Two of these pins, one on each side, carry the upper arm of a robot on its lower arm. All distances run outwards from the lower arm's side face. The pin enters a 30 mm bore, 25 mm deep, with an M12 thread in its floor and a picked shim of about 0.5 mm on it. Outside, a seal lip runs on 30 mm between 4 and 11 mm, and a 30 x 55 x 17 mm tapered roller bearing sits between 14 and 31 mm. The pin must push that bearing's inner ring inwards, by an amount that the shim sets. An end cap leaves room up to 43 mm. The worst load is 18 kN across the pin, acting 27 mm out, and it reverses. Each arm takes two, so 3,000 are needed a year.

At the arm's face the pin is bent by 18 kN × 27 mm = 486 N m. With a 13.5 mm hole for the M12 screw, a 30 mm section has a modulus of about 2,540 mm³, so the stress is 190 MPa. Hardened 42CrMo4 bears that in both directions, and gives the seal a hard track.

One ground diameter of 30.01 mm serves bore, seal and bearing, so the pin is turned from bar and ground in a single pass. A 37 mm collar, 5 mm thick, lies against the inner ring. When the screw pulls the pin down on its shim, the collar preloads the bearing; a thinner shim gives more preload. The screw's head sinks into a 20 mm counterbore, 15 mm deep, and the pin ends 36 mm out, clear of the cap.

The pin goes in from outside, through the bearing and against the seal's lip. A plain 0.5 mm chamfer would only come down to 29 mm, where a 30 mm seal wants 27.5 mm or less, so it could cut or fold the lip. The inner end therefore has a lead-in of 25° to the axis, 3 mm long, down to 27.2 mm. Kept this short, it leaves 21.5 mm of the full diameter in the bore.

The part in FreeCAD (millimetres):

```python
"""Elbow pin. z runs outwards from the middle of the lower arm, whose side face is at z = 80."""

import FreeCAD as App
import Part
from FreeCAD import Vector

SEAT = 0.01
SHIM = 0.5  # nominal; picked at assembly to preload the pair of tapered roller bearings
LEAD_IN = 0.5
CLEAR = {3: 3.4, 4: 4.5, 5: 5.5, 6: 6.6, 8: 9, 10: 11, 12: 13.5, 16: 18.5}
ELBOW_LEAD_IN = (27.2, 3)  # end diameter and length; 25 degrees to the axis for the seal's lip, and short to keep the pin's hold in its bore

start = 55 + SHIM
pin_r = (30 + SEAT) / 2
head_r = 37 / 2
bore_r = CLEAR[12] / 2
sink_r = 20 / 2

# The closed half section (r, z), with a lead-in chamfer on each square edge
section = [
    # outside
    (ELBOW_LEAD_IN[0] / 2, start),
    (pin_r, start + ELBOW_LEAD_IN[1]),
    (pin_r, 111),
    (head_r - LEAD_IN, 111),
    (head_r, 111 + LEAD_IN),
    (head_r, 116 - LEAD_IN),
    (head_r - LEAD_IN, 116),
    # inside
    (sink_r + LEAD_IN, 116),
    (sink_r, 116 - LEAD_IN),
    (sink_r, 101),
    (bore_r + LEAD_IN, 101),
    (bore_r, 101 - LEAD_IN),
    (bore_r, start + LEAD_IN),
    (bore_r + LEAD_IN, start),
]

points = [Vector(r, 0, z) for r, z in section]
profile = Part.Face(Part.makePolygon(points + points[:1]))

result = profile.revolve(Vector(0, 0, 0), Vector(0, 0, 1), 360)
Part.show(result)
```
